Design the cap that a finger presses to work a small switch behind a server's front panel. Heights count from the switch's circuit board. The switch body ends at 3.5 mm; its round plunger, 3.5 mm across, ends at 7.0 mm and moves 0.25 mm under 3.5 N. The panel lies between 5.5 and 7.5 mm and has a 6.2 mm hole in line with the plunger. A second, equal switch stands 9.2 mm away. The cap must be felt above the panel and must not come out through it. Two go into each server, 40,000 a year in all, and the cap must be flame-retardant.

The cap has to grip the plunger, pass the panel freely and stay behind it. A small moulding in PC-ABS V0 can do all three.

The bore is 3.6 mm, 0.1 mm over the plunger, and 2.9 mm deep. Over the last 1 mm at its closed end, three pointed ribs reach in to 3.42 mm, 0.08 mm under the plunger, so the cap grips without glue. Seated on the plunger's end, the cap starts at 4.1 mm, which leaves 0.6 mm over the switch body for a travel of 0.25 mm.

A plain bore of 3.42 mm would grip all round, by 2.3% of the diameter. It would set up about 17 MPa in the bore, and with a friction of 0.2 the cap would go on with 0.2 x 17 x π x 3.5 x 2.9, or about 110 N. A switch of this kind commonly bears only about 30 N. With the ribs, only their tips crush, each to a width of 0.08 mm. At about 100 MPa the cap goes on with 0.2 x 100 x 3 x 0.08 x 1, or some 5 N, and the flange holds it on the plunger in any case.

The stem is 5.6 mm across, with 0.3 mm all round in the hole. It ends at 8.1 mm, 0.6 mm proud of the panel, and its rim is rounded by 0.5 mm. A flange 7.4 mm across and 1 mm thick cannot pass the hole. It lies 0.4 mm behind the panel and 1.8 mm from the next cap's flange. The walls are about 1.0 mm thick and the top 1.1 mm, so the part cools evenly.

CAD program (FreeCAD, mm):

```python
"""Button. z = 0 is its open end, 4.1 mm above the switch's circuit board."""

import math

import FreeCAD as App
import Part
from FreeCAD import Vector

DRAFT = 0.6
GRIP = 0.04
BUTTON, BUTTON_FLANGE = (5.6, 4, 3.6, 2.9), 7.4  # across, high, bore and its depth
RIBS = (3.5 - 2 * GRIP, 0.6, 1)  # across their tips, width and length; the tips crush on the plunger

d, height, bore, depth = BUTTON
tips, rib, rib_length = RIBS

button = Part.makeCone(d / 2, d / 2 - height * math.tan(math.radians(DRAFT)), height)
button = button.makeFillet(0.5, [e for e in button.Edges if e.BoundBox.ZMin > height / 2])
button = button.fuse(Part.makeCylinder(BUTTON_FLANGE / 2, 1))  # keeps it behind the panel
button = button.cut(Part.makeCylinder(bore / 2, depth))

# square bars sunk in the wall, each with one edge in the bore
x, z = (tips + rib) / 2, depth - rib_length
square = Part.makePolygon([
    Vector(x + rib / 2, 0, z),
    Vector(x, rib / 2, z),
    Vector(x - rib / 2, 0, z),
    Vector(x, -rib / 2, z),
    Vector(x + rib / 2, 0, z),
])
bar = Part.Face(square).extrude(Vector(0, 0, rib_length + 0.1))  # runs into the top
bars = [bar.rotated(Vector(0, 0, 0), Vector(0, 0, 1), angle) for angle in (0, 120, 240)]
button = button.multiFuse(bars).removeSplitter()

result = button
Part.show(result)
```
